- One port for four places on a crystal furnace. It leads a pyrometer, a gas inlet or a vacuum gauge through the furnace's wall.
- Instruments: stud M30 x 1.5, 20 mm long, under a 46 mm hexagon with an O-ring beneath it. They need a free passage of 20 mm.
- Two places on the lid's neck: from the inner wall's inside to the water jacket's outside is 75 mm, square to the port.
- One on the lid's crown: the two skins span 46 mm along the port's axis, about 15° off square.
- One in a solid cap, 55 mm thick.
- The openings are bored to suit the port.
- Inside: vacuum to 0.01 mbar, or argon. Between the skins: cooling water at 4 bar.
- Four per furnace, 120 a year.

Four places with different walls can share one port if it suits the thickest. That is the neck, at 75 mm. A length of 100 mm leaves 25 mm outside the jacket there, and the thread is 25 mm deep, so the tapped part stays clear of the water. In the cap and the crown the same port simply stands out further on one side.

It is turned from 316L bar, which welds to the stainless walls and withstands both water and furnace gas. Drilling and tapping finish it.

The outside is 40 mm. Round the M30 thread this leaves a flat ring 5 mm wide, turned smooth, on which the instrument's O-ring seals. The thread itself need not be tight. Behind it the bore narrows to 22 mm, which passes the 20 mm asked for and leaves a 9 mm wall where the port crosses the neck's water.

The part in OpenSCAD (millimetres):

```openscad
// Instrument port. M30 x 1.5. What is screwed in has an O-ring under its hexagon, which seals on the turned face.

$fn = 96;

PORT_D = 40;
PORT_IN = 30;
PORT_OUT = 70;
BORE_D = 22;
THREAD_D = 30;
THREAD_DEPTH = 25;
eps = 0.01;

module boss(d, lo, hi) {
    translate([0, 0, lo])
        cylinder(d = d, h = hi - lo);
}

difference() {
    boss(PORT_D, -PORT_IN, PORT_OUT);
    boss(BORE_D, -PORT_IN - eps, PORT_OUT + eps);
    boss(THREAD_D, PORT_OUT - THREAD_DEPTH, PORT_OUT + eps);
}
```
